- Nozzle round a thruster's propeller: it should add thrust at low speed and guard the blades.
- Datum: the face of a four-armed carrier, z = 0, on the propeller's axis. Water flows toward +z.
- The carrier is 10 mm thick and has Ø5.5 holes at 90° on a Ø190 circle, with pads of Ø12. Its screws are M5 × 20, from the carrier's side.
- The propeller is Ø160; its blades lie between z = 40 and 68 and give 270 N with the nozzle.
- Some thrusters stand in foam wells of Ø212, and the nozzle mustn't touch them.
- Seawater to 1000 m, with occasional knocks.
- 48 a year.

For low-speed thrust the nozzle must speed the water up, so the inlet is wider than the throat: Ø180 at the carrier, curving into Ø164 at z = 32. The throat runs straight to z = 80, past both ends of the blades, with 2 mm round their tips. It then opens slightly to Ø168 at 110 mm.

The outside is Ø202, which leaves 5 mm all round in a well, and tapers toward the outlet.

Acetal doesn't corrode, takes little water and gives a little when knocked. At 48 a year I turn it from thick-walled tube; a mould wouldn't pay.

The front rim is 10 mm wide to take four M5 threads on the Ø190 circle. They are 16 mm deep, and the screws use 10.

CAD program (build123d, mm):

```python
"""Duct. An accelerating nozzle, its inlet on z = 0."""

import math
from build123d import *

DUCT_LENGTH = 110
DUCT_D = 200
DUCT_THROAT = 164
DUCT_PCD = 190
DOWN = (Align.CENTER, Align.CENTER, Align.MAX)
Z = Vector(0, 0, 1)


def polar(r, angle):
    return r * math.cos(math.radians(angle)), r * math.sin(math.radians(angle))


def facing(point, normal):
    """A place at that point whose z points along normal: out of the work, as a screw's head does."""
    return Plane(point, z_dir=normal).location


def ring(pcd, count, z, start=0, normal=Z):
    return [facing((*polar(pcd / 2, start + 360 * k / count), z), normal) for k in range(count)]


def holes(places, d, depth):
    with Locations(*places):
        Cylinder(d / 2, depth, align=DOWN, mode=Mode.SUBTRACT)


inlet, throat, outside = DUCT_PCD / 2 - 5, DUCT_THROAT / 2, DUCT_D / 2 + 1
with BuildPart() as duct:
    with BuildSketch(Plane.XZ):
        with BuildLine():
            Polyline((inlet, 0), (outside - 1, 0), (outside, 1), (outside, 22), (throat + 7, DUCT_LENGTH), (throat + 2, DUCT_LENGTH), (throat, 80), (throat, 32))
            TangentArc((throat, 32), (inlet, 0), tangent=(0, -1))
        make_face()
    revolve(axis=Axis.Z)
    holes(ring(DUCT_PCD, 4, 0, 0, -Z), 5, 16)

result = duct.part
```
